- Hinged wall panel of an air shower. It carries the controls and covers the switchgear.
- Datum: its middle, seen from the chamber. Free wall area 930 x 378; its face stands 10 in front of the posts.
- Hinge axis upright, 460.8 to the right and 7 in front of the face; opens 92°.
- Six M4 screws with 6 mm shoulders and 14 mm heads, at 0 and ±450 across, ±170 up. Their nuts may lie 1.4 off.
- Display housing: opening 200 x 104, four M3 on 230 x 110, centred 29 down.
- Emergency stop, 22.5 hole: 375 right, 101 down.
- Loudspeaker: 370 left, 29 down; two M3 studs, 38 above and below it.
- Seals behind the face need a gap of 8.8.
- A welded tube frame behind takes bending and twist when someone leans on the open panel.
- Wiped with 70% isopropanol; 120 a year.

This panel is a door and an instrument plate in one, so the hinge decides its depth and the controls its holes.

It is a shallow tray, 926 x 366, laser cut and folded from 1.2 mm stainless 304, which stands the wiping. At 120 a year, folding needs no tool of its own. The face leaves 2 mm at each side and 6 above and below.

The edges are folded back 9.5, not the full 10. As the panel opens, its heel swings on a radius of √(16.5² + 2.2²) = 16.6 mm, and the post lies 17 behind the axis. A 10 mm edge would swing on 17.1 and rub.

The six screw holes are 9 mm. Round a 6 mm shoulder that gives 1.5 each way, enough for nuts 1.4 off, and the 14 mm heads still cover the holes. The loudspeaker sounds through nineteen 4 mm holes. The stud holes are 3 mm, for pressed-in studs.

CAD program (CadQuery, mm):

```python
"""Control panel."""

import cadquery as cq

DEPTH = 2000
HEIGHT = 2050
ROOF = 70
CEILING = HEIGHT - ROOF
SKIN = 1.2
FIT = 0.2
CLEAR = {3: 3.4, 4: 4.5, 5: 5.5, 6: 6.6, 10: 11}  # clearance holes by thread
FRAME_D = 70
BAY_Y = (DEPTH / 2 - FRAME_D) / 2
HIGH_SEAM, SEAM_GAP, LIFT_GAP = 1605, 2, 6  # height of the middle of the gap below the panel; gap at each side; gap above and below
PANEL_W, PANEL_D, SCREW_IN = 2 * (BAY_Y - SEAM_GAP), 10, 13
UPPER_H = CEILING - HIGH_SEAM - 1.5 * LIFT_GAP
UPPER_Z = HIGH_SEAM + (LIFT_GAP + UPPER_H) / 2
PANEL_HOLE = 9
HEEL_PLAY = 0.5
SWITCH_HOLE = 22.5
BEZEL_Z = 1762
BEZEL_CUT = (200, 104)
BEZEL_POSTS = (230, 110)
INNER_STOP_Z = 1690
INNER_STOP_AT, SPEAKER_AT, SPEAKER_STUDS = (375, INNER_STOP_Z - UPPER_Z), (-370, BEZEL_Z - UPPER_Z), (-38, 38)
SOUND_HOLE, SOUND_PITCH = 4, 9


def tray(length, width, depth, t):
    """A sheet on z = 0 with four edges folded up and its corners relieved."""
    piece = cq.Workplane("XY").box(length - 6 * t, width - 6 * t, t, centered=(True, True, False))
    for plane, span, run in [("XZ", length, width), ("YZ", width, length)]:
        edge = (
            cq.Workplane(plane)
            .moveTo(span / 2 - 3 * t, 0)
            .hLine(t)
            .tangentArcPoint((2 * t, 2 * t))
            .vLineTo(depth)
            .hLine(-t)
            .vLineTo(2 * t)
            .tangentArcPoint((-t, -t))
            .hLine(-t)
            .close()
            .extrude(run / 2 - t - FIT, both=True)
        )
        piece = piece.union(edge).union(edge.rotate((0, 0, 0), (0, 0, 1), 180))
    reliefs = cq.Workplane("XY").rarray(length, width, 2, 2).box(6 * t, 6 * t, 6 * t)
    return piece.cut(reliefs)


# a column of screws at each side, and one in the middle of top and bottom
screws = (
    cq.Workplane("XY")
    .rarray(PANEL_W / 2 - SCREW_IN, UPPER_H - 2 * SCREW_IN, 3, 2)
    .circle(PANEL_HOLE / 2)
    .extrude(SKIN)
)

bezel_at = (0, BEZEL_Z - UPPER_Z, 0)
bezel = (
    cq.Workplane("XY", origin=bezel_at)
    .rect(*BEZEL_CUT)
    .extrude(SKIN)
    .edges("|Z")
    .fillet(4)
)
posts = (
    cq.Workplane("XY", origin=bezel_at)
    .rarray(*BEZEL_POSTS, 2, 2)
    .circle(CLEAR[3] / 2)
    .extrude(SKIN)
)

# the switch and speaker positions are seen from the front, so x is reversed
inner_stop = (
    cq.Workplane("XY", origin=(-INNER_STOP_AT[0], INNER_STOP_AT[1], 0))
    .circle(SWITCH_HOLE / 2)
    .extrude(SKIN)
)
speaker = (
    cq.Workplane("XY", origin=(-SPEAKER_AT[0], SPEAKER_AT[1], 0))
    .circle(SOUND_HOLE / 2)
    .extrude(SKIN)
    .polarArray(SOUND_PITCH, 0, 360, 6)
    .circle(SOUND_HOLE / 2)
    .extrude(SKIN)
    .polarArray(2 * SOUND_PITCH, 0, 360, 12)
    .circle(SOUND_HOLE / 2)
    .extrude(SKIN)
    .pushPoints([(0, y) for y in SPEAKER_STUDS])
    .circle(3 / 2)
    .extrude(SKIN)
)

result = (
    tray(PANEL_W, UPPER_H, PANEL_D - HEEL_PLAY, SKIN)
    .cut(screws)
    .cut(bezel)
    .cut(posts)
    .cut(inner_stop)
    .cut(speaker)
)
```
